A hand transmitter has two round thumb pads, each split into two half-round keys. Design the key; we need 800,000 a year, in red.

Origin: pad centre, with y towards the key's arc. Heights z are above the joint of the housings.

- Face plate: z = 8.3 to 9.8. Its half-round opening is about 24.5 wide across its rounded corners, from y = 0.65 to 13.65. The opposite key mirrors this one about y = 0.
- Switch under the key, at y = 6.6: case 6 x 6, top at z = 5.5; round plunger, 3.5 mm, up to 6.3; square head, 2.4 mm, up to 9.3. It clicks at 1.6 N after 0.25 mm and pushes the key back.

Keys go onto their switches before the face plate comes down over them. The face must never hold a key down, the key must not pull out through its opening, and a hard thumb must not crush the switch.

The switch already supplies click and return, so the key needs no spring or guide of its own. It is an ABS moulding that presses onto the switch's square head; four small ribs in the socket yield to take up scatter.

The cap is 23.8 mm wide across its rounded corners and about 0.4 mm clear of its opening. It stands 2 mm above the face, so it is still proud when pressed. Its top slopes down towards the other key and carries a raised marking.

A 0.9 mm flange behind the face keeps the key in. It is wider than the opening all round but stops 0.45 mm below the plate, so the plate never presses on it. On the straight side it extends only 0.8 mm, leaving 0.4 mm to the opposite key's flange.

The socket's skirt ends 0.45 mm above the switch's case. After the 0.25 mm click and 0.2 mm more, it lands there and takes a hard push off the plunger. The cap is hollow round the socket to save plastic.

The part in build123d (millimetres):

```python
"""Button."""

import math
from build123d import *

DRAFT = 0.6  # degrees, on hidden walls, ribs and posts
LEFT = (0, -1, 0)
RIGHT = (0, 1, 0)
AFT = (1, 0, 0)
RIB_GRIP = 0.1  # how tight the crush ribs are on a plain shaft
BOARD_T = 1.2
TX_WALL = 1.5
BEZEL_Z = 9.8
BUTTON = [(12.2, 1), (9.4, 7.6), (4.6, 12), (0, 13.3)]
BUTTON_Z, BUTTON_STEM_Y, BUTTON_TRAVEL = 11.8, 6.6, 0.25
TACT_H, TACT_BODY_H, PLUNGER_D, PLUNGER_RIM, PLUNGER_SQUARE = 7.3, 3.5, 3.5, 4.3, 2.4
ANTENNA_D = 1.6
TX_BOARD_Z = ANTENNA_D / 2


def slope(height, degrees=DRAFT):
    return abs(height) * math.tan(math.radians(degrees))


def block(x, y, z, draft=DRAFT):
    """A rib, wall or pocket of the sizes x, y at z[0], narrowing toward z[1]; a negative draft widens it."""
    length, width, high, up = x[1] - x[0], y[1] - y[0], abs(z[1] - z[0]), z[1] > z[0]
    s = slope(high, abs(draft)) * math.copysign(1, draft)
    corner = Plane((x[0], y[up], z[0]), x_dir=AFT, z_dir=LEFT if up else RIGHT)
    return Solid.make_wedge(length, high, width, s, s, length - s, width - s, corner)


def post(x, y, z, d, draft=DRAFT):
    """A round post or hole of diameter d at z[0], narrowing toward z[1]; a negative draft widens it."""
    at, high = Plane((x, y, z[0]), z_dir=(0, 0, z[1] - z[0])), abs(z[1] - z[0])
    if not draft:
        return Solid.make_cylinder(d / 2, high, at)
    return Solid.make_cone(d / 2, d / 2 - slope(high, abs(draft)) * math.copysign(1, draft), high, at)


def crush_ribs(size, count, z):
    """Ribs along a bore or socket: they yield to the shaft and take up the mould's scatter, so that the hub round them isn't strained."""
    return [Rot(0, 0, 360 * k / count) * post((size - RIB_GRIP) / 2 + 0.3, 0, z, 0.6, 0) for k in range(count)]


def button_outline(more, z):
    (x, y), line = BUTTON[0], BUTTON + [(-x, y) for x, y in BUTTON[-2::-1]]
    line = [(a * (1 + 1.2 * more / x), y - min(more, 0.8) + (b - y) * (1 + (more + min(more, 0.8)) / (BUTTON[-1][1] - y)), z) for a, b in line]
    face = Face(Wire([Edge.make_spline(line), Edge.make_line(line[-1], line[0])]))
    return face.fillet_2d(1.1 + more, face.vertices())


BUTTON_FLANGE = (BEZEL_Z - TX_WALL - 1.35, BEZEL_Z - TX_WALL - 0.45)  # it stands clear of the face, which therefore never holds a key down

y = BUTTON[0][1]
with BuildPart() as button:
    add(Solid.make_loft([button_outline(k, z).outer_wire() for k, z in ((0, BUTTON_FLANGE[1]), (-0.1, BUTTON_Z))], ruled=True))
    with BuildSketch(Plane.XY.offset(BUTTON_Z)):  # raised T
        with Locations((0, y + 4.6)):
            Rectangle(18.6, 2.4)
        with Locations((0, y + 8.2)):
            Trapezoid(7.4, 5.6, 84)
    extrude(amount=0.3)
    with Locations((0, y + 10, BUTTON_Z + 0.15), (-1.4, y + 7.8, BUTTON_Z + 0.15), (1.4, y + 7.8, BUTTON_Z + 0.15)):  # dots
        Sphere(0.62)
    with BuildSketch(Plane.YZ):  # it slopes toward the bar between the pair
        Polygon((y - 1, BUTTON_Z - 1.6), (y + 4, BUTTON_Z + 0.4), (y - 1, BUTTON_Z + 0.4), align=None)
    extrude(amount=15, both=True, mode=Mode.SUBTRACT)
    add(Solid.extrude(button_outline(1, BUTTON_FLANGE[0]), (0, 0, 0.9)))
    add(Pos(0, 1.2, 0) * Solid.extrude(button_outline(0, 0).scale(0.76, about=(0, 1, 0)), (0, 0, BUTTON_Z - 1.9)), mode=Mode.SUBTRACT)
    base, skirt, a = TX_BOARD_Z + BOARD_T, TACT_BODY_H + BUTTON_TRAVEL + 0.2, PLUNGER_SQUARE / 2 + 0.08
    with Locations((0, BUTTON_STEM_Y, base)):  # the socket on the switch's square head; its skirt lands on the switch's case 0.2 past the click
        add(post(0, 0, (skirt, BUTTON_Z - 1 - base), PLUNGER_D + 2.1, -DRAFT))
        add([post(0, 0, (skirt, PLUNGER_RIM + 0.3), PLUNGER_D + 0.3, 0), block((-a, a), (-a, a), (skirt, TACT_H), 0)], mode=Mode.SUBTRACT)
        add(crush_ribs(PLUNGER_SQUARE, 4, (PLUNGER_RIM + 0.8, TACT_H)))

result = button.part
```
